Each of three arm links has a round service opening over its cables and the six screws that hold it to its joint. It needs a cover that keeps out rinsing water and disinfectant, and that a technician can take off with a hex key.

The opening's rim is the datum. It is 64 mm outside and 57 mm inside, with a 0.5 mm chamfer at the mouth. Two hexagon posts with M3 threads stand in the opening, 45 mm apart across its centre, and their tops lie 4 mm below the rim. Cap screws M3 x 10 with 0.5 mm nylon rings are in stock for them. An O-ring of 54 x 1.5 mm is to be used.

Cables bend between the posts, 16 to 20 mm below their tops. Leave them as much room as you can. There is no load but handling. Sleeves and cloths brush past, so nothing should catch. 360 a year are needed.

Nothing loads this cover, and an injection mould would serve only 360 pieces a year, so it is printed in PA12.

It sits on the rim with the same 64 mm outside and rises only 4 mm, with a 3.5 mm radius round the edge so that cloths slide off. A spigot of 56.6 mm enters the opening by 4.5 mm. Its groove is 54.6 mm across, which leaves the O-ring 1.2 mm of its 1.5, a squeeze of a fifth.

The inside is hollowed to a 2 mm roof to give the cables room. Two bosses reach down to the posts, so tightening the screws doesn't bend the roof. The heads sit on 4 mm of material in 5.9 mm counterbores. With the nylon ring below, their tops stay half a millimetre under the surface.

Once the screws are out the O-ring still holds the cover, and its edge is flush with the link and upright for only 0.5 mm, so fingers find no grip. Both 3.4 mm screw holes are therefore tapped M4 after printing. The M3 screws still pass, and their 5.5 mm heads cover the thread. When they and their nylon rings are out, two M4 x 20 screws, put in by four turns, serve as handles to pull the cover. Four turns take 2.8 of the 4 mm of thread, so these screws stay clear of the posts. The technician brings them along with the hex key.

The model, in CadQuery:

```python
"""Root lid."""

import math
import cadquery as cq

BARREL = 48
ROOT_D = 64
ROOT_ROOM = 57
ROOT_FLOOR = 14
ROOT_POSTS = 22.5
CLEAR = {2: 2.4, 2.5: 2.9, 3: 3.4, 4: 4.5, 5: 5.5, 6: 6.6, 8: 9, 10: 11}


def polar(r, angle):
    return r * math.cos(math.radians(angle)), r * math.sin(math.radians(angle))


def lid(od, bore, height, screws, post, m):
    """A domed lid with an O-ring on its spigot, screwed to standoffs whose tops lie at post."""
    edge = min(height - 0.5, 9)
    dome = cq.Workplane("XY").circle(od / 2).extrude(height).faces(">Z").edges().fillet(edge)

    r = (bore - 0.4) / 2
    groove = (bore - 2.4) / 2
    spigot = (
        cq.Workplane("XZ")
        .polyline([
            (0, 0), (r, 0), (r, -1), (groove, -1), (groove, -3), (r, -3),
            (r, -4), (r - 0.5, -4.5), (0, -4.5),
        ])
        .close()
        .revolve(360, (0, 0, 0), (0, 1, 0))
    )

    room = (bore - 5) / 2
    cavity = (
        cq.Workplane("XZ")
        .polyline([
            (0, -4.5), (room, -4.5), (room, height - 2 - edge / 4),
            (room - edge / 4, height - 2), (0, height - 2),
        ])
        .close()
        .revolve(360, (0, 0, 0), (0, 1, 0))
    )

    seats = cq.Workplane("XY", origin=(0, 0, post)).pushPoints(screws)
    standoffs = seats.circle(m + 1.1).extrude(height - post)
    holes = seats.circle(CLEAR[m] / 2).extrude(20)
    heads = (
        cq.Workplane("XY", origin=(0, 0, post + 4))
        .pushPoints(screws)
        .circle(m - 0.05)
        .extrude(20)
    )

    return dome.union(spigot).cut(cavity).union(standoffs).cut(holes).cut(heads)


def make_root_lid():
    """Both screw holes are tapped M4 after printing, for two screws that pull the lid."""
    return lid(ROOT_D, ROOT_ROOM, 4, [polar(ROOT_POSTS, a) for a in (90, 270)], ROOT_FLOOR + 30 - BARREL, 3)


result = make_root_lid()
```
